The last piece of a robot arm: tools bolt to it, and it hands their load to a force sensor. Datum: tool face at z = 0, +z into the arm.

- The tool side follows ISO 9409-1-80-6-M8: six M8 on an 80 mm circle, a 50 H7 recess, an 8 H7 pin hole on the same circle, a 100 mm rim.
- The sensor's hub, Ø46, seats at z = 18.3. It has holes for six M5 screws on a 32 mm circle, put in from the arm's side, and seats for two 5 mm dowels opposite each other on 36 mm, each midway between two screws.
- The sensor's rim is level with its hub and must not be touched.
- A fixed housing surrounds the piece with a Ø101 bore that ends at z = 7.3. That gap must keep out dust and water jets without carrying noticeable load.
- Load: 20 kg, and up to 107 N m in twist or tilt.
- 1500 a year.

All load must pass through the hub and none through the housing. So the piece is a Ø100 disc, 0.5 mm clear of the bore all round, with a Ø46 boss that stands 1 mm proud at the back and keeps the rest off the sensor's rim. A groove 4 mm wide with a Ø96 root takes a soft O-ring, which seals the gap and gives way to small movements.

I turn it from 7075-T6, whose strength suits short threads, then mill the holes and anodise it. The recess is 6 mm deep, which leaves 12.3 mm of metal behind it; the M5 threads are 7.5 mm deep and stay blind. The M8 threads are 11.5 mm deep and blind too, so no water gets in through them.

If the M5 screws slipped, two dowels would take 107 N m as 107 / 0.036 = 3.0 kN each, or about 150 MPa in shear, which hardened pins bear. Order them to ISO 8734, as ISO 2338 pins are not hardened.

CAD program (CadQuery, mm):

```python
"""Tool flange. The origin lies on its axis inside the arm, so the tool face is at z = -154.3; +z points into the arm."""

import cadquery as cq

TOOL_FACE = 154.3  # origin to the tool face
PIN_FIT = 0.02
FLANGE_D, FLANGE_PCD, FLANGE_RECESS, FLANGE_PIN = 100, 80, (50, 6), 8  # ISO 9409-1-80-6-M8
TOOL_LEDGE = (-117.5, -127)
FLEXURE_T = 9
FLEXURE_HUB = 23
FLEXURE_Z = TOOL_LEDGE[1] - FLEXURE_T
RING_Z, RING_GROOVE = -142.5, (48, 4)  # O-ring: height, the groove's root radius and width


def drill(places, d, depth, tap=0, thread=0):
    """The holes at the places of a workplane, to cut out of the part: drilled d wide, threaded tap wide."""
    tool = cq.Workplane("XZ").moveTo(0, 0.5)
    if tap:
        tool = tool.lineTo(tap / 2, 0.5).lineTo(tap / 2, -thread).lineTo(d / 2, -thread)
    else:
        tool = tool.lineTo(d / 2, 0.5)
    tool = tool.lineTo(d / 2, -depth).lineTo(0, -depth - 0.3 * d).close().revolve(360, (0, 0), (0, 1)).val()
    return places.eachpoint(lambda place: tool.moved(place), True)


def tool_flange_section():
    r, face, (recess, deep), back = FLANGE_D / 2, -TOOL_FACE, FLANGE_RECESS, FLEXURE_Z - 1
    bore = recess / 2 + 0.005
    root, low, high = RING_GROOVE[0], RING_Z - RING_GROOVE[1] / 2, RING_Z + RING_GROOVE[1] / 2
    groove = [(r, low), (root, low), (root, high), (r, high)]
    return [
        (0, face + deep),
        (bore, face + deep),
        (bore, face + 0.5),
        (bore + 0.5, face),
        (r - 0.6, face),
        (r, face + 0.6),
        *groove,
        (r, back - 0.6),
        (r - 0.6, back),
        (FLEXURE_HUB, back),
        (FLEXURE_HUB, FLEXURE_Z),
        (0, FLEXURE_Z),
    ]


tool_side = cq.Workplane(cq.Plane(origin=(0, 0, -TOOL_FACE), xDir=(1, 0, 0), normal=(0, 0, -1)))
hub_side = cq.Workplane("XY", origin=(0, 0, FLEXURE_Z))

tool_screws = drill(tool_side.polarArray(FLANGE_PCD / 2, 0, 360, 6), 6.8, 13.5, tap=8, thread=11.5)
tool_pin = drill(tool_side.pushPoints([(0, -FLANGE_PCD / 2)]), FLANGE_PIN, 9)  # at +y of the part
hub_screws = drill(hub_side.polarArray(16, 30, 360, 6), 4.2, 9.9, tap=5, thread=7.5)
# With the screws' friction they hold three times the joint's peak torque.
hub_dowels = drill(hub_side.polarArray(18, 60, 360, 2), 5 - PIN_FIT, 5.5)

flange = (
    cq.Workplane("XZ")
    .polyline(tool_flange_section())
    .close()
    .revolve(360, (0, 0), (0, 1))
    .cut(tool_screws)
    .cut(tool_pin)
    .cut(hub_screws)
    .cut(hub_dowels)
)

result = flange
```
